An aluminium rail for hoses lies along the top of a robot's forearm on two machined pads, but the front pad is 15 mm lower than the rail's underside. Something must fill that gap. The pad is 42 mm long and 140 mm wide; the rail is 90 mm wide, overhangs one end of the pad by 5 mm and is held there by two M8 screws, 50 mm apart across it and centred on it, each tightened to about 17 kN. Weld spatter and water reach the place, and 1,500 robots are built a year.

This is a block in pure compression between two flat faces, so it can be as plain as a piece of bar. It is 15 mm thick to fill the gap, 90 mm long to support the rail over its whole width, and 40 mm wide, so that it stays within the 42 mm pad.

Two 9 mm holes, 50 mm apart, let the M8 screws pass. About 3,270 mm² bear the 34 kN of the screws, which is 10 MPa, so the screws keep their tension.

I choose 6061 aluminium like the rail. It doesn't rust in the spray, and at about 0.14 kg it adds next to nothing to the arm.

Flat bar of this section needs only sawing to length and drilling. Milling it from a larger block would buy nothing.

The part in CadQuery (millimetres):

```python
"""Rail spacer."""

import cadquery as cq

CLEAR = {4: 4.5, 5: 5.5, 6: 6.6, 8: 9, 10: 11, 12: 13.5, 16: 17.5}  # ISO 273 medium

ARM_PADS = [(-168, 175), (236, 160)]  # x and height of the pads for the dress pack
RAIL_BOLT_SPAN = 50
RAIL = (90, 25)
RAIL_Z = ARM_PADS[0][1]
SPACER = (40, RAIL[0], RAIL_Z - ARM_PADS[1][1])

result = (
    cq.Workplane("XY")
    .box(*SPACER, centered=(True, True, False))
    .faces(">Z")
    .workplane(origin=(0, 0, SPACER[2]))
    .pushPoints([(0, -RAIL_BOLT_SPAN / 2), (0, RAIL_BOLT_SPAN / 2)])
    .hole(CLEAR[8])
)
```
